The shaft of a small motor turns in sintered bushes with ball-shaped outsides. Each bush sits in a matching seat in a plastic cap. This part presses it in, so that it can tilt to line up with the shaft but doesn't turn with it.

1. The ball is 12 mm across, and the bush 7 mm long.
2. The part lies on a flat face of the cap, 2.6 mm from the ball's centre on the open side.
3. The recess round it is 19.2 mm across, with two flats 16.9 mm apart, at X = ±8.45 mm.
4. Four plastic studs of 1.6 mm stand at X = ±6.5, Y = ±3.9 mm from the shaft's axis; their ends can be spread.
5. Push on the bush: about 10 N. The armature's thrust goes into the seat, not into this part.
6. Room above the face: about 2 mm, then the turning armature.
7. Two per motor, 400,000 a year.

With 2 mm of height there is no room for a coil, so the spring is cut out of a flat plate: stainless 301, 0.5 mm thick, stamped from hard strip with no bends.

Two curved arms, 1.8 mm wide, are freed by slots over 80° each. Their tips reach in to 5.2 mm from the axis. At the cap's face the ball still has a radius of 5.4 mm, and it shrinks to 5.2 mm only 0.4 mm further out. So the bush lifts each tip by 0.4 mm when the plate is fastened down. I estimate about 12 N from both arms, to be tested. The two tips lie opposite each other, so the push is even and the bush can tilt.

The four holes are 1.8 mm across for the 1.6 mm studs, whose ends are hot-staked over the plate. There is a stud near the root of each arm and one by its tip. The outline, 19 mm with flats 16.6 mm apart, drops into the recess.

The model, in FreeCAD:

```python
"""Bush retainer. Its arms, drawn free, are bent 0.4 by the bush, and press it into its seat with about 12 N. Each has a stud at its root and one by its tip."""

import math
import FreeCAD as App
import Part
from FreeCAD import Vector

ARM_STARTS, ARM_TIP, ARM_IN, ARM_OUT, ARM_SLOT, ARM_ARC = (50, 230), 5.2, 5.7, 7.5, 1, 80
RETAINER_D, RETAINER_W, RETAINER_T = 19, 16.6, 0.5
STUDS = [(x, y) for x in (6.5, -6.5) for y in (3.9, -3.9)]
STUD_HOLE = 1.8


def polar(radius, angle):
    a = math.radians(angle)
    return Vector(radius * math.cos(a), radius * math.sin(a), 0)


def retainer_window():
    """Leaves two curved arms, each with a tip that lies on the bush."""
    middle = ARM_OUT + ARM_SLOT / 2
    outer = ARM_OUT + ARM_SLOT
    half = ARM_SLOT / 2

    # Slot behind the arm and the gap at its free end, with the gap along +x
    p1 = polar(outer, -ARM_ARC)
    p2 = Vector(outer, 0, 0)
    p3 = Vector(middle, half, 0)
    p4 = Vector(ARM_TIP, half, 0)
    p5 = Vector(ARM_TIP, -half, 0)
    p6 = Vector(math.sqrt(ARM_OUT**2 - half**2), -half, 0)
    p7 = polar(ARM_OUT, -ARM_ARC)
    edges = [
        Part.Arc(p1, polar(outer, -ARM_ARC / 2), p2),
        Part.Arc(p2, Vector(middle, 0, 0) + polar(half, 45), p3),
        Part.LineSegment(p3, p4),
        Part.LineSegment(p4, p5),
        Part.LineSegment(p5, p6),
        Part.Arc(p6, polar(ARM_OUT, -ARM_ARC / 2), p7),
        Part.Arc(p7, polar(middle, -ARM_ARC) + polar(half, -ARM_ARC - 90), p1),
    ]
    wire = Part.Wire([edge.toShape() for edge in edges])
    slot = Part.Face(wire).extrude(Vector(0, 0, RETAINER_T))
    tip = Part.makeBox(1, 1.2, RETAINER_T, Vector(ARM_TIP, -1.2 / 2, 0))

    window = Part.makeCylinder(ARM_IN, RETAINER_T)
    for turn in ARM_STARTS:
        end = turn + ARM_ARC
        window = window.fuse(slot.rotated(Vector(0, 0, 0), Vector(0, 0, 1), end))
        window = window.cut(tip.rotated(Vector(0, 0, 0), Vector(0, 0, 1), end - 12))
    return window.removeSplitter()


def retainer_outline():
    return Part.makeCylinder(RETAINER_D / 2, RETAINER_T).common(
        Part.makeBox(
            RETAINER_W, 2 * RETAINER_D, RETAINER_T, Vector(-RETAINER_W / 2, -RETAINER_D, 0)
        )
    )


studs = [Part.makeCylinder(STUD_HOLE / 2, RETAINER_T, Vector(x, y, 0)) for x, y in STUDS]

result = retainer_outline().cut(retainer_window()).cut(studs).removeSplitter()
Part.show(result)
```
